Design the sheet for a servo motor's stator, stacked 60 mm long. All sizes are about the shaft axis.

The rotor inside has eight magnet poles, is 72 mm across and turns at up to 4,000 rpm; keep 1 mm of air round it. Outside is an aluminium housing with a 122 H6 seat. It is shrunk on at 160 °C and must still grip at 110 °C, where it has outgrown the steel by 0.104 mm. Peak torque is 24 N m.

There are twelve coils, one to a tooth, each of 88 turns of wire 0.78 mm over its enamel. A 2 mm needle lays them from the bore. Slot insulation is 0.25 mm thick. Plastic end pieces locate by a peg of up to 2.4 mm, one behind each tooth at 56 mm radius. The fixtures need a mark to clock the stack by. At 120 sheets a motor, we use 720,000 a year.

Eight poles at 4,000 rpm reverse the iron's field at 267 Hz, so the stack is made of 0.5 mm M400-50A, varnished to keep the sheets apart. At 720,000 a year the sheet comes from a progressive die.

The bore is 74 mm for the 1 mm gap. The outside is 122.2 ±0.055 mm, which leaves at least 0.12 mm of grip cold and 0.016 mm hot.

Teeth are 11 mm wide with parallel sides. With twelve teeth to eight poles, the yoke's flux peaks at 0.58 of a tooth's, so it would need 6.4 mm to run no denser than the teeth. At its thinnest, behind the slots, it has 5.7 mm and runs 11% denser. The motor gives 175 V between lines at 4,000 rpm, which puts about 1.5 T in the teeth and 1.7 T in the yoke; M400-50A still carries that, with little to spare. That is the magnets' flux alone: at 24 N m the coils add theirs and the yoke saturates, so torque falls behind the current. Whether the motor still reaches 24 N m must be measured on a prototype. The slot mouth is 3 mm, so the 2 mm needle passes. Each coil side has about 64 mm² for 53 mm² of wire.

The 2.5 mm peg holes and the clocking notch, 3 mm wide, lie on the teeth's centre lines. There the flux divides, and at most half of the yoke's peak crosses. At the teeth's density that needs 3.2 mm of steel; 3.5 mm is left where hole and notch share a line.

The part in CadQuery (millimetres):

```python
"""Stator lamination."""

from math import cos, radians, sin, tan
import cadquery as cq

SHEET = 0.5
STATOR_SEAT, STATOR_D, STATOR_BORE = 122, 122.2, 74
SLOTS = 12
TOOTH_W, SHOE_BACK, YOKE_FACE, SLOT_MOUTH, SLOT_R = 11, 39.5, 53.5, 3, 0.75
NOTCH = (3, 3, 0.5)  # the stacking and shrinking fixtures clock the stack by it
PEG_AT, PEG_HOLE = 56, 2.5
LINER_LIP = 3.5


def polar(r, angle):
    return r * cos(radians(angle)), r * sin(radians(angle))


def turned(point, angle):
    x, y = point
    c, s = polar(1, angle)
    return x * c - y * s, x * s + y * c


TOOTH_PITCH = 360 / SLOTS


def slot_side(inset=0):
    """One wall of a slot that lies along x: from the shoe's back, along the tooth, to the slot's apex."""
    back, side, yoke = SHOE_BACK + inset, TOOTH_W / 2 + inset, YOKE_FACE - inset
    points = [(back, TOOTH_W / 2 + LINER_LIP), (back, side), (yoke, side), (yoke, yoke * tan(radians(TOOTH_PITCH / 2)))]
    return [turned(p, -TOOTH_PITCH / 2) for p in points]


def slot_corners():
    _, shoe, root, apex = slot_side()
    lip = (SHOE_BACK / cos(radians(TOOTH_PITCH / 2)) - SLOT_MOUTH / 2 * tan(radians(TOOTH_PITCH / 2)), -SLOT_MOUTH / 2)
    wall = [(STATOR_BORE / 2 - 2, -SLOT_MOUTH / 2), lip, shoe, root]
    return [*wall, (apex[0], 0), *[(x, -y) for x, y in wall[::-1]]]


slot = (
    cq.Workplane("XY")
    .polyline(slot_corners())
    .close()
    .extrude(SHEET)
    .edges("|Z")
    .filter(lambda e: abs(abs(e.Center().y) - SLOT_MOUTH / 2) > 0.1)
    .fillet(SLOT_R)
)

notch = (
    cq.Workplane("XY", origin=(0, STATOR_SEAT / 2, 0))
    .rect(NOTCH[0], NOTCH[1])
    .extrude(SHEET)
    .edges("|Z")
    .fillet(NOTCH[2])
)

part = (
    cq.Workplane("XY")
    .circle(STATOR_D / 2)
    .circle(STATOR_BORE / 2)
    .polarArray(PEG_AT, 0, 360, SLOTS)
    .circle(PEG_HOLE / 2)
    .extrude(SHEET)
)
for i in range(SLOTS):
    part = part.cut(slot.rotate((0, 0, 0), (0, 0, 1), (i + 0.5) * TOOTH_PITCH))

result = part.cut(notch)
```
